Once a door's pane has been put in from behind, this strip holds its upper or lower edge without screws. Take the rear face of the frame's front lip and the window's edge as datum. The lip is 0.8 mm thick, with 5.9 mm of free space in front of it. At 13.5 mm from the window's edge the same sheet turns to the rear, with an outer bend radius of 1.6 mm, and forms a wall 10.5 mm deep. Powder adds up to 0.09 mm a face. The pane's rubber edging ends 7 mm back, with a soft fin 1.5 mm higher that must be pressed. Nothing may pass 12.5 mm back. The stiles stand 320 mm apart. The glass may be pushed from the front with 50 N. 80,000 are needed a year.

Rigid PVC, extruded and cut square, gives a snap section with no mould. The length is 318 mm, so it goes in between the painted stiles.

A slot 1 mm wide straddles the wall, which is up to 0.98 mm thick with its paint. The slot's mouth is chamfered, and its bottom lies 0.6 mm beyond the wall's edge, so the strip can be pushed far enough for the barb to drop home.

The barb is 2.2 mm high. It reaches round the bend and 0.5 mm on to the flat of the lip, where it has a square face to hold on. Going in, its 12 mm leg bends 2.1 mm; at 1.2 mm thick, that is a strain of about 2.6 %.

The other arm stands 7.8 mm behind the lip and presses the fin by 0.7 mm. The back of the strip is at 12.3 mm, inside the limit. Its hold against the 50 N push is to be tested.

The model, in FreeCAD:

```python
"""Short retainer."""

import FreeCAD as App
import Part
from FreeCAD import Vector

SHEET = 0.8
DOOR_W = 460
STILE = 70
WINDOW_W = DOOR_W - 2 * STILE
GLASS = 4
COVER = 9
GASKET = 1.5
FIN = 1.5
SQUEEZE = 0.7
GASKET_W, GASKET_T = COVER + GASKET, GLASS + 2 * GASKET
EDGE_GAP = 3
POCKET, POCKET_WALL = GASKET_W + EDGE_GAP, 10.5
RETAINER, RETAINER_BARB, RETAINER_NOSE = 1.2, 2.2, 3  # the barb reaches past the lip's bend on to its flat
RETAINER_PLAY, RETAINER_LEAD = 0.6, 0.5  # room beyond the coated wall's edge, so that the barb drops home; chamfer at the slot's mouth
SHORT_RETAINER_L = WINDOW_W - 2  # its nose goes in between the coated stiles


def retainer_section():
    """The slot straddles the pocket's wall, the barb snaps round the lip, and the arm bends the gasket's fin down."""
    arm, back, catch = SQUEEZE - GASKET_T - FIN, -POCKET_WALL - RETAINER_PLAY, SHEET + 0.1
    inner, outer = 0.1 - POCKET, -POCKET - SHEET - 0.1
    barb, nose = outer + RETAINER_BARB, catch + RETAINER_NOSE
    return [(arm, -1), (arm, inner + RETAINER_LEAD), (arm - RETAINER_LEAD, inner), (back, inner), (back, outer),
            (catch, outer), (catch, barb), (catch + 0.5, barb), (nose, outer), (nose, outer - RETAINER),
            (back - RETAINER, outer - RETAINER), (back - RETAINER, inner + RETAINER), (arm - RETAINER, inner + RETAINER), (arm - RETAINER, -1)]


length = SHORT_RETAINER_L

points = [Vector(x, y, -length / 2) for x, y in retainer_section()]
section = Part.Face(Part.makePolygon(points + points[:1]))
result = section.extrude(Vector(0, 0, length))
Part.show(result)
```
